- Carries battery and electrics over two gearmotors in a rover's middle box, and cools the motor driver.
- Datum: box centre (x across, y along). Underside 40 mm above the axle; motors reach 30. Room 390 × 260.
- Pillars, M5: (±104, ±40).
- Units, M3: driver (115, ±42), (169, ±42); fuse (−89, ±33); contactor (−159, −88), (−101, −88); fuse box (89, −85), (171, −85); sensor (92, 1), (92, 39).
- Circuit board on pressed-in standoffs for 4.2 mm holes: (−165, ±55), (−105, ±55).
- Battery, 6.8 kg, in a tray 155 × 210 at the centre; strap screws M5 at (±50, ±96). Shocks of 3 g.
- Motor leads, already plugged at both motors, rise at (112, 88) and (150, 88) in split grommets for 26 mm holes.
- With the battery out, a hand must reach motor plugs at x ±13 and ±58, y 29.
- 25 a year.

Most of the units are held by M3 screws, and loose nuts under a deck are a nuisance. A 4.76 mm plate takes M3 threads at 1.6 diameters. It also takes the pillars' M5 countersinks, 2.85 mm deep, so these heads lie flush. Aluminium 5052-H32 leads the driver's heat away. The plate is laser cut, tumbled, then drilled, tapped and countersunk in a jig. Left sharp, its cut edges could cut the hand that goes through the large window or the leads that are laid in through the slots. Tumbling breaks them by 0.25 mm on both faces.

It measures 360 × 230 mm, which keeps it clear of the walls as it is lowered.

The leads can't be threaded through closed holes once they are plugged in. Each 26 mm hole therefore opens to the edge by a 9 mm slot, and the lead is laid in from the side.

A window of 128 × 150 mm lies under the battery and opens over all four plugs. The tray still rests on 13 mm along each side and 30 mm at each end. A smaller window, 60 × 34 mm, lies in one corner. The strap screws get clinch nuts.

CAD program (CadQuery, mm):

```python
"""Middle deck."""

import math

import cadquery as cq

CLEAR = {3: 3.4, 4: 4.5, 5: 5.5, 6: 6.6, 8: 9}
CLINCH = {4: (5.4, 7.9, 2), 5: (6.4, 8.7, 2), 6: (8.7, 11, 4)}
SINK = 2.24  # ISO 10642 head, in diameters
GROMMET_HOLE = 26
GROMMET_SLOT = 9
DECK = (360, 230)
DECK_T = 4.76
EDGE_BREAK = 0.25  # on the laser-cut edges, by tumbling
PILLARS = [(x, y) for x in (-104, 104) for y in (-40, 40)]
ENCODER_WAY, MOTOR_WAY = (112, 88), (150, 88)
DECK_WINDOWS = {"end": [((0, 74), (170, 56)), ((-135, -85), (60, 34)), ((135, -85), (60, 34)), ((-135, 85), (60, 34))], "middle": [((0, 0), (128, 150)), ((-135, 85), (60, 34))]}  # the large ones let a hand to the drives' plugs
NODE_AT = (-135, 0)
NODE_HOLES = (60, 110)
STRAP_X = 50
STRAP_SCREW_Y = 96
UNITS = {
    "Motor driver": ((142, 0), (64, 70, 24), [(x, y) for x in (-27, 27) for y in (-42, 42)]),
    "Computer": ((0, -50), (120, 90, 36), [(x, y) for x in (-66, 66) for y in (-35, 35)]),
    "Converter": ((0, 20), (60, 40, 22), [(-36, 0), (36, 0)]),
    "Radio": ((0, 20), (60, 44, 18), [(-36, 0), (36, 0)]),
    "Main fuse": ((-89, 0), (18, 54, 22), [(0, -33), (0, 33)]),
    "Contactor": ((-130, -88), (46, 44, 54), [(-29, 0), (29, 0)]),
    "Fuse box": ((130, -85), (70, 50, 34), [(-41, 0), (41, 0)]),
    "Inertial sensor": ((92, 20), (24, 26, 12), [(0, -19), (0, 19)]),
}
ON_DECK = {"front": ("Motor driver", "Computer", "Converter"), "middle": ("Motor driver", "Main fuse", "Contactor", "Fuse box", "Inertial sensor"), "rear": ("Motor driver", "Radio")}


def deck_threads(box):
    return sorted({(UNITS[unit][0][0] + x, UNITS[unit][0][1] + y) for unit in ON_DECK[box] for x, y in UNITS[unit][2]})


NODE_SCREWS = [(s * NODE_HOLES[0] / 2, e * NODE_HOLES[1] / 2) for s in (-1, 1) for e in (-1, 1)]
STANDOFFS, STANDOFF_HOLE = [(NODE_AT[0] + x, NODE_AT[1] + y) for x, y in NODE_SCREWS], 4.2
STRAP_SCREWS = [(s * STRAP_X, e * STRAP_SCREW_Y) for s in (-1, 1) for e in (-1, 1)]


def rounded_plate(spot, size):
    return cq.Workplane("XY").center(*spot).rect(*size).extrude(DECK_T).edges("|Z").fillet(10)


def deck_plate(box):
    """The drives' leads are laid into its two keyholes from the edge."""
    plate = rounded_plate((0, 0), DECK)
    r, w = GROMMET_HOLE / 2, GROMMET_SLOT / 2
    neck = math.sqrt(r**2 - w**2)
    for x, y in (ENCODER_WAY, MOTOR_WAY):
        keyhole = (
            cq.Workplane("XY")
            .moveTo(x - w, DECK[1])
            .lineTo(x - w, y + neck)
            .threePointArc((x, y - r), (x + w, y + neck))
            .lineTo(x + w, DECK[1])
            .close()
            .extrude(DECK_T)
        )
        plate = plate.cut(keyhole)
    for spot, size in DECK_WINDOWS["middle" if box == "middle" else "end"]:
        plate = plate.cut(rounded_plate(spot, size))
    return plate


box = "middle"

part = deck_plate(box).faces("|Z").edges().chamfer(EDGE_BREAK)  # before the holes, which are drilled after tumbling
part = (
    part.faces(">Z")
    .workplane(origin=(0, 0, DECK_T))
    .pushPoints(PILLARS)
    .cskHole(CLEAR[5], SINK * 5, 90)
    .pushPoints(deck_threads(box))
    .hole(3)
    .pushPoints(STANDOFFS)
    .hole(STANDOFF_HOLE)
)
if box == "middle":
    part = part.pushPoints(STRAP_SCREWS).hole(CLINCH[5][0])

result = part
```
